Each of a racing quadcopter's four motors needs a bumper on its outer side and a foot to land on, which makes 40,000 a year. Measure from the motor's axis, x outward, and from the ground. The arm's end is 3 mm thick with its underside at z = 21.5; on the outer side its edge has a 14.6 mm radius. Four M3 screws come up through it into the motor, in pairs 16 and 19 mm apart, at 45° to x: seen from above, the 16 mm pair lies 45° anticlockwise from x, the 19 mm pair square to it. The motor's bell, 28 mm across, spins between z = 29.3 and 36, and blades sweep above z = 40. A 10 g landing puts 12 N on each foot, in grass and grit, and gates are hit at speed.

Bumper and foot share the same four screws, so I make them one moulding. PA6 bends and recovers where a stiffer plastic would snap.

A 2 mm floor lies under the arm. From it a wall rises round the outer 147° of the motor to z = 35.4, below the blades. It is 1.7 mm thick at the foot and about 1.2 mm at the top because of draft, and it stays about 0.9 mm clear of the bell. The inner side is open.

The foot is a hook 6.6 mm wide and 3 mm thick, curved at 22.3 mm radius so it slides over grass. Alone, it would see 12 N x 20 mm / 9.9 mm³ = 24 MPa just below its root. A folded leaf 1.5 mm thick ties it back to the floor and shares the load. A landing on one foot alone could overstress it and needs a test.

The part in OpenSCAD (millimetres):

```openscad
// Motor guard.

$fn = 192;
eps = 0.01;

BASE_Z = 21.5;
MOTOR_HOLE_PAIRS = [16, 19];
M3_CLEAR = 3.2;
DRAFT = 1;
GUARD_R = 16.5;
GUARD_BORE_R = 14.8;
GUARD_TOP = 35.4;
GUARD_END_X = 4.7;
GUARD_CORNER = 3;
GUARD_RIM_R = 0.8;
GUARD_FLOOR_T = 2;
GUARD_FLOOR_R = 13;
GUARD_RIB_T = 1.1;
GUARD_Z = BASE_Z - GUARD_FLOOR_T;
SKID_W = 6.6;
SKID_R = 22.3;
SKID_T = 3;
SKID_X = -5.8;
SKID_HEEL_X = -6.5;
SKID_BLEND = 3.5;
SPRING_PATH = [[0.5, 3.6], [-17, 4], [-5.2, 13.5], [-14, 19.2]];
SPRING_T = 1.5;
SPRING_W = 5.4;
SPRING_R = 2.6;

height = GUARD_TOP - GUARD_Z;
rib_z = GUARD_Z - GUARD_RIB_T;

function polar(r, degrees) = [r * cos(degrees), r * sin(degrees)];

// A closed outline from its half on +x.
function both_sides(half) =
    concat(half, [for (i = [len(half) - 1 : -1 : 0]) [-half[i].x, half[i].y]]);

// The arc that rounds corner b on the way from a to c.
function fillet(a, b, c, r, steps = 32) =
    let (
        u = (a - b) / norm(a - b),
        v = (c - b) / norm(c - b),
        half = acos(u * v) / 2,
        inward = (u + v) / norm(u + v),
        centre = b + inward * r / sin(half),
        middle = atan2(-inward.y, -inward.x),
        sweep = sign(cross(u, v)) * (90 - half)
    )
    [for (i = [0 : steps]) centre + polar(r, middle + sweep * (1 - 2 * i / steps))];

// An XZ profile, extruded to both sides of y = 0.
module extrude_y(width) {
    rotate([90, 0, 0])
        linear_extrude(width, center = true)
            children();
}

module skid() {
    blend_r = SKID_BLEND - 0.2;
    side = SKID_W / 2;
    intersection() {
        extrude_y(SKID_W + 2 * SKID_BLEND)
            intersection() {
                translate([SKID_X, SKID_R])
                    difference() {
                        circle(SKID_R);
                        circle(SKID_R - SKID_T);
                    }
                translate([SKID_HEEL_X, -1])
                    square([20 - SKID_HEEL_X, GUARD_Z + 1]);
            }
        rotate([90, 0, 90])
            linear_extrude(40, center = true)
                polygon(both_sides(concat(
                    [[side, -1]],
                    fillet([side, -1], [side, GUARD_Z], [side + SKID_BLEND, GUARD_Z], blend_r),
                    [[side + blend_r, GUARD_Z + 1]]
                )));
        translate([0, 0, -1])
            cylinder(r = GUARD_R, h = GUARD_Z + 2);
    }
}

module spring() {
    p = SPRING_PATH;
    path = concat(
        [p[0]],
        fillet(p[0], p[1], p[2], SPRING_R),
        fillet(p[1], p[2], p[3], SPRING_R),
        [p[3]]
    );
    extrude_y(SPRING_W) {
        for (i = [0 : len(path) - 2])
            hull() {
                translate(path[i]) circle(SPRING_T / 2);
                translate(path[i + 1]) circle(SPRING_T / 2);
            }
        translate([p[3].x - 1, rib_z])
            square([GUARD_FLOOR_R + 1.5 - p[3].x + 1, GUARD_RIB_T + 0.5]);
    }
}

module shield() {
    rim = [GUARD_R - height * tan(DRAFT), GUARD_TOP];
    end = [GUARD_END_X + height * tan(2), GUARD_TOP];
    difference() {
        intersection() {
            rotate_extrude()
                polygon(concat(
                    [[0, GUARD_Z], [GUARD_R, GUARD_Z]],
                    fillet([GUARD_R, GUARD_Z], rim, [0, GUARD_TOP], GUARD_RIM_R),
                    [[0, GUARD_TOP]]
                ));
            extrude_y(40)
                polygon(concat(
                    [[GUARD_END_X, GUARD_Z], [20, GUARD_Z], [20, GUARD_TOP]],
                    fillet([20, GUARD_TOP], end, [GUARD_END_X, GUARD_Z], GUARD_CORNER)
                ));
        }
        translate([0, 0, BASE_Z])
            cylinder(r1 = GUARD_BORE_R, r2 = GUARD_BORE_R + height * tan(DRAFT), h = height);
    }
}

difference() {
    union() {
        shield();
        translate([0, 0, GUARD_Z])
            cylinder(r = GUARD_FLOOR_R, h = GUARD_FLOOR_T);
        skid();
        spring();
    }
    for (k = [0 : 3])
        translate(concat(polar(MOTOR_HOLE_PAIRS[k % 2] / 2, 45 + 90 * k), [GUARD_Z - eps]))
            cylinder(d = M3_CLEAR, h = GUARD_FLOOR_T + 2 * eps);
}
```
